A gripper's jaw slides on two rails, and this part joins its carriages to the grip panel and the cylinder; with two jaws a gripper that makes 600 a year. With the jaw open and the gripper's middle as datum, four carriages, 44 mm wide and 77 mm long, sit above at X = ±438 mm and Y = 300 and 488 mm, each with M5 threads 32 x 36 mm apart; the panel hangs below at Y = 646 to 661 mm, with ribs 15 mm thick at X = 0 and ±438 mm and box beams welded under the plate between them at Y = 586 to 646 mm, an upright lug for the cylinder stands on top at Y = 437 to 457 mm, and a link's 12 mm pin goes through at X = 80, Y = 345 mm. The cylinder pulls with 4.4 kN 95 mm above the top face and the layer pushes back 207 mm below it; mass is scarce.

The two forces make 4.4 kN × 302 mm = 1,330 N m, which the carriages take as pairs 188 mm apart: 3.5 kN each. They last only if they sit flat and parallel, and welding bends plate.

The part is therefore laser-cut from 10 mm 5052-H32, which welds well, and both carriage seats are milled 2 mm deep in one set-up after the jaw is welded. One seat's shoulder sets the jaw square. The other stands 1 mm clear, so the carriages don't fight each other.

The outline is 936 x 488 mm. It covers the carriages and leaves a flange 89 mm wide behind the panel for gussets. Two large windows with 40 mm corners lie between the ribs and remove about 4.7 kg of 12.

The sixteen screw holes are drilled in a jig, 16 mm to either side of the outer ribs' middle, so the heads clear them. Only 4.2 mm lie between head and rib, less than a 5 mm fillet needs, so the ribs' welds must be left out beside each head.

The model, in CadQuery:

```python
"""Jaw plate, in its place in the open gripper. X and Y start at the gripper's middle; Z = 0 is the robot's tool flange, 270 above the plate's top face."""

import cadquery as cq

CLEAR = {3: 3.4, 4: 4.5, 5: 5.5, 6: 6.6, 8: 9, 10: 11, 12: 13.5, 16: 17.5, 20: 22}


def corners_of(width, height, x=0, y=0):
    return [(x + a * width / 2, y + b * height / 2) for a, b in ((1, 1), (-1, 1), (-1, -1), (1, -1))]


FRAME_SOLE = -240
RAIL_AT = 438
GUIDE_HEIGHT = 30
CARRIAGE_WIDTH = 44
REBATE = 2
CARRIAGES = (300, 488)
CARRIAGE_SCREWS = corners_of(32, 36)
JAW_PLATE = 10
JAW_TOP = FRAME_SOLE - GUIDE_HEIGHT
JAW_SPAN = (262, 750)
JAW_LENGTH = JAW_SPAN[1] - JAW_SPAN[0]
JAW_MIDDLE = sum(JAW_SPAN) / 2
JAW_PIN = (80, 345)
JAW_SEATS = [(s, s * (RAIL_AT - CARRIAGE_WIDTH / 2 - play))
             for s, play in ((1, 0), (-1, 1))]  # one shoulder sets the jaw square, the other stands clear
SEAT_WIDTH = 53
JAW_WINDOW = [(367, 332), (367, 532), (105, 532), (150, 332)]
# Small through holes by which the welded jaw is screwed down while it is milled
JAW_FIXTURE = [(s * x, y) for s in (1, -1) for x, y in ((80, 290), (60, 420), (335, 720))]
JAW_HOLES = [(s * RAIL_AT + u, y + v) for s in (1, -1) for y in CARRIAGES for u, v in CARRIAGE_SCREWS]


def jaw_blank():
    plate = (
        cq.Workplane("XY", origin=(0, JAW_MIDDLE, JAW_TOP - JAW_PLATE))
        .box(2 * RAIL_AT + 60, JAW_LENGTH, JAW_PLATE, centered=(True, True, False))
        .edges("|Z")
        .fillet(15)
    )
    window = (
        cq.Workplane("XY", origin=(0, 0, JAW_TOP - JAW_PLATE))
        .polyline(JAW_WINDOW)
        .close()
        .offset2D(40, "arc")
        .extrude(JAW_PLATE)
    )
    return plate.cut(window).cut(window.mirror("YZ"))


piece = jaw_blank()

# Seats of the carriages, open at both ends and toward the plate's sides
for s, shoulder in JAW_SEATS:
    seat = cq.Workplane("XY", origin=(shoulder + s * (SEAT_WIDTH + 1) / 2, JAW_MIDDLE, JAW_TOP - REBATE)).box(
        SEAT_WIDTH + 1, JAW_LENGTH + 2, REBATE + 1, centered=(True, True, False)
    )
    piece = piece.cut(seat)

top = cq.Workplane("XY", origin=(0, 0, JAW_TOP))
result = (
    piece
    .copyWorkplane(top).pushPoints(JAW_FIXTURE).hole(8)
    .copyWorkplane(top).pushPoints(JAW_HOLES).hole(CLEAR[5])
    .copyWorkplane(top).pushPoints([JAW_PIN]).hole(12.1)
)
```
